Compressed air enters an ejector through this piece and leaves it as a fast jet. Heights count from the top of the cage that carries it.

1. Supply: 0.3 to 0.7 MPa, rated at 0.5 MPa; at most 150 l/min there.
2. Cage: 9.5 mm outside, reamed bore 7 mm. Air enters it through side windows between 8.5 and 12.5 mm below its top.
3. The next piece's mouth, 4.6 mm wide, lies 12 mm below the top. The jet needs a 2 mm gap before it.
4. The cap's face is 4.15 mm above the cage, with an 8 mm socket reamed 6.9 mm deep. An O-ring of 5.5 × 1.5 mm seals there. The socket may be slightly off line.
5. A rubber ring, 8 mm inside with 3 mm cord, presses down from the cap and needs a seat.
6. The whole ejector is pulled out by this piece, against about 125 N.
7. Quantity: 800 a year.

The throat sets air use, and the jet must run true to the next mouth. I turn throat, cone and locating shank in one chucking, from free-cutting brass C360.

A 1.6 mm throat passes 2.0 mm² × 6 bar absolute × 11.8 = 142 l/min at most. The bore then widens to 2.2 mm over 2.8 mm. That area ratio of 1.9 expands air from 0.5 MPa to about 60 kPa absolute, so the jet leaves already below ambient.

The tip ends 10 mm down, which leaves the 2 mm gap. It tapers to 3.8 mm so that air from the windows can pass round it. The shank is 7.04 mm for 4 mm, a press fit in the cage.

Above, a 13.5 mm flange, 1.8 mm thick, seats the rubber ring and gives a grip for pulling. The spigot is 7.8 mm in its 8 mm socket: the O-ring seals, and the play takes up misalignment.

The model, in CadQuery:

```python
"""Drive nozzle. Its spigot takes the supply from the port cap; z = 0 is the underside of its flange."""

from math import radians, tan
import cadquery as cq

LEAD = 0.3
DRILL_ANGLE = 118


def cone_length(wide, narrow, angle):
    return (wide - narrow) / 2 / tan(radians(angle / 2))


SOCKET_D = 8
PRESS = 0.04
SOCKET_PLAY = 0.2
GLAND_W = 2.1
GLAND_DEPTH = 1.2
HUB_D = 7  # the reamed bore that lines up nozzle and diffusers
SPIGOT_L, SPIGOT_GLAND, NOZZLE_FLANGE_D, NOZZLE_FLANGE_T, NOZZLE_SHANK = 7.5, 4, 13.5, 1.8, 4
NOZZLE_L, NOZZLE_ROOT, NOZZLE_TIP = 10, 5.6, 3.8
NOZZLE_INLET, NOZZLE_INLET_END, NOZZLE_THROAT, NOZZLE_EXIT, NOZZLE_CONE = 3.2, 5, 1.6, 2.2, 2.8


def half_section(points):
    """The face that is revolved about z, from (diameter, z) corners."""
    return cq.Workplane("XZ").polyline([(d / 2, z) for d, z in points]).close()


def cut_gland(body, bore, z):
    """The O-ring's groove, from z upward, on a piece that goes into this bore."""
    floor = bore - 2 * GLAND_DEPTH
    groove = half_section([(floor, z), (bore, z), (bore, z + GLAND_W), (floor, z + GLAND_W)])
    return body.cut(groove.revolve(360, (0, 0, 0), (0, 1, 0)))


NOZZLE_TOP = NOZZLE_FLANGE_T + SPIGOT_L
NOZZLE_GLAND_Z = NOZZLE_FLANGE_T + SPIGOT_GLAND


def nozzle_outside():
    spigot, shank = SOCKET_D - SOCKET_PLAY, HUB_D + PRESS
    return [(spigot - 2 * LEAD, NOZZLE_TOP), (spigot, NOZZLE_TOP - LEAD), (spigot, NOZZLE_FLANGE_T), (NOZZLE_FLANGE_D, NOZZLE_FLANGE_T),
            (NOZZLE_FLANGE_D, 0), (shank, 0), (shank, -NOZZLE_SHANK), (NOZZLE_ROOT, -NOZZLE_SHANK - (shank - NOZZLE_ROOT) / 2), (NOZZLE_TIP, -NOZZLE_L)]


def nozzle_inside():
    return [(NOZZLE_INLET, NOZZLE_TOP), (NOZZLE_INLET, -NOZZLE_INLET_END),
            (NOZZLE_THROAT, -NOZZLE_INLET_END - cone_length(NOZZLE_INLET, NOZZLE_THROAT, DRILL_ANGLE)),
            (NOZZLE_THROAT, NOZZLE_CONE - NOZZLE_L), (NOZZLE_EXIT, -NOZZLE_L)]


nozzle = half_section(nozzle_outside() + nozzle_inside()[::-1]).revolve(360, (0, 0, 0), (0, 1, 0))
nozzle = cut_gland(nozzle, SOCKET_D, NOZZLE_GLAND_Z)

result = nozzle
```
